The door of our drone's cargo box hangs on a single hinge, screwed to a thin folded rail. Opened against its stop and pushed by a hand, it would tear at the screws. We want something inside the rail that spreads this load.

Datum is the midpoint between the hinge's two M3 screws, which are 36 mm apart on a vertical line. The rail is 0.8 mm aluminium. Inside, its flat is 84.4 mm high, centred on the datum. The rail's open end is 13 mm from the screw line on the hinge side; the other way it runs on freely. Behind the flat there are 9.6 mm of depth, which must also take the lock nuts on M3 x 10 screws. Hinge leaf and rail use up 2.3 mm of the screw.

The hand pushes with 10 N at the door's free edge, 258 mm from the screws. The rail is closed for good afterwards. Yearly need: 60.

The push makes 10 N x 258 mm = 2.6 N m about the screw line. Spread over 82 mm of height, the 0.8 mm rail alone would bend to about 300 MPa, beyond the yield of 5052. A 2 mm plate, less its two holes, sees about 52 MPa.

So it is a flat plate of 5052, 24 x 82 x 2 mm. The 82 mm leave 1.2 mm to the bend at top and bottom, so the plate lies flat. The 24 mm put 12 mm on each side of the screws, against less than 3 mm under a bare nut, and stop 1 mm inside the rail's end.

Two 3.4 mm holes, 36 mm apart, take the hinge's own screws, so it needs no fastening of its own. The screw tips end 8.5 mm behind the rail's front, inside the closed space.

It is laser-cut with 3 mm corners and tumbled. It gets no finish, being shut inside the rail.

The model, in CadQuery:

```python
"""Hinge backing."""

import cadquery as cq

CLEAR = {3: 3.4, 4: 4.5, 5: 5.5, 6: 6.6}
LEAF_SCREWS = 18
BACKING = (24, 82, 2)  # spreads the hinge's load across the inside of the door's rail

result = (
    cq.Workplane("XY")
    .box(*BACKING, centered=(True, True, False))
    .edges("|Z")
    .fillet(3)
    .cut(
        cq.Workplane("XY")
        .pushPoints([(0, s * LEAF_SCREWS) for s in (-1, 1)])
        .circle(CLEAR[3] / 2)
        .extrude(BACKING[2])
    )
)
```
